The front end of a spring plunger that strikes a 2.7 g, 40 mm ball through its centre, once every five seconds. Distances run rearward from the striking face at rest, and up from the plunger's axis.

It has to work with:
- A guide bore of 13.3 mm with a 3.4 mm slot along its top. The guide ends at 45 mm, and the travel is 21 mm.
- A main spring, 10 mm outside and 8.6 mm inside, from 2 mm to 45 mm. It pushes forward with 2.3 N at rest and 6.3 N when cocked.
- A cocking lug, 4 mm thick, circling at 15 mm radius round a shaft 26 mm behind the face and 29 mm up. It must draw the plunger back 20 mm and then slip off; with friction the pull is 8 N, and 66 N if it jams late in the stroke.
- A rod inside the spring. Its front end, at 10 mm, has a recess 4.8 mm wide and 1 mm deep, and a 2.5 mm hole behind it for a screw from the rear.

The yearly need is 50,000.

To strike without tilting, the tip needs a long bearing: it is 24 mm long and up to 13 mm across, with 0.15 mm of play all round at its rear and 0.4 mm at its drafted front. That length leaves exactly the 21 mm of travel. Acetal slides in the guide without oil and takes repeated blows; moulding forms the tab with it.

A 10.2 mm pocket takes the spring, which pushes on a 2 mm floor right behind the striking face. The wall round it is about 1.2 mm. In the middle stands a 4.6 mm boss that centres in the rod's recess and takes its screw.

The tab is 3 mm wide and 5 mm thick. It reaches 18 mm up, 6 mm into the lug's path, so the lug lets go after 20 mm. At its root, a jam's 66 N on an 11.5 mm lever gives about 759/12.5 = 61 MPa, close to acetal's yield, so a jam has to be tested. A thin gusset supports its front and ends 11 mm up, 1 mm below the lug's lowest point.

The model, in CadQuery:

```python
"""Plunger tip. Its striking face lies at z = 0; z runs rearward along the axis, and x runs up."""

import math
import cadquery as cq

DRAFT = 0.6  # degrees, on the outside, tab, pocket, boss and pilot hole
TAPER = math.tan(math.radians(DRAFT))
STROKE, OVERTRAVEL = 20, 1
TIP_R, TIP_L, TIP_FLOOR, TIP_BOSS = 6.5, 24, 2, 11
GUIDE_L = TIP_L + STROKE + OVERTRAVEL
CATCH_AT, CATCH_H, CATCH_W = 19, 18, 3  # the tab that the lug draws back
MAIN_SPRING = dict(wire=0.7, outer=10, active_coils=15, free_length=54.5, fitted_length=GUIDE_L - TIP_FLOOR)
SMALL = (2.2, 1.8, 2.5)


def turned(*points):
    """A solid of revolution about z through points (r, z)."""
    return cq.Workplane("XZ").polyline(points).close().revolve(360, (0, 0), (0, 1))


def peg(radius, tip, root, chamfer=0.0, taper=TAPER):
    """A drafted post of that radius at its tip."""
    way = math.copysign(chamfer, root - tip)
    end = [(radius - chamfer, tip), (radius, tip + way)] if chamfer else [(radius, tip)]
    return turned((0, tip), *end, (radius + taper * abs(root - tip), root), (0, root))


def bore(diameter, mouth, bottom, lead_in=0.3, taper=0.0):
    """A cored hole with a lead-in at its mouth."""
    r, depth = diameter / 2, abs(bottom - mouth) - lead_in
    return turned((0, mouth), (r + lead_in, mouth), (r, mouth + math.copysign(lead_in, bottom - mouth)), (r - taper * depth, bottom), (0, bottom))


def pilot(screw, mouth, bottom):
    """The drafted hole in which a screw forms its thread."""
    return bore(screw[1], mouth, bottom, 0.2, TAPER)


tab = (
    cq.Workplane("XY", origin=(0, 0, TIP_L))
    .rect(CATCH_H, CATCH_W, centered=(False, True))
    .extrude(CATCH_AT - TIP_L, taper=DRAFT)
)
gusset = (
    cq.Workplane("XZ")
    .polyline([(TIP_R - 1, CATCH_AT - 8), (CATCH_H - 7, CATCH_AT), (TIP_R - 1, CATCH_AT)])
    .close()
    .extrude(0.8, both=True)
)

result = (
    peg(TIP_R - TAPER * TIP_L, 0, TIP_L, 0.8)
    .union(tab)
    .union(gusset)
    .cut(peg(MAIN_SPRING["outer"] / 2 + 0.1, TIP_FLOOR, TIP_L))
    .union(peg(2.3, TIP_BOSS, TIP_FLOOR, 0.3))
    .cut(pilot(SMALL, TIP_BOSS, TIP_FLOOR))
)
```
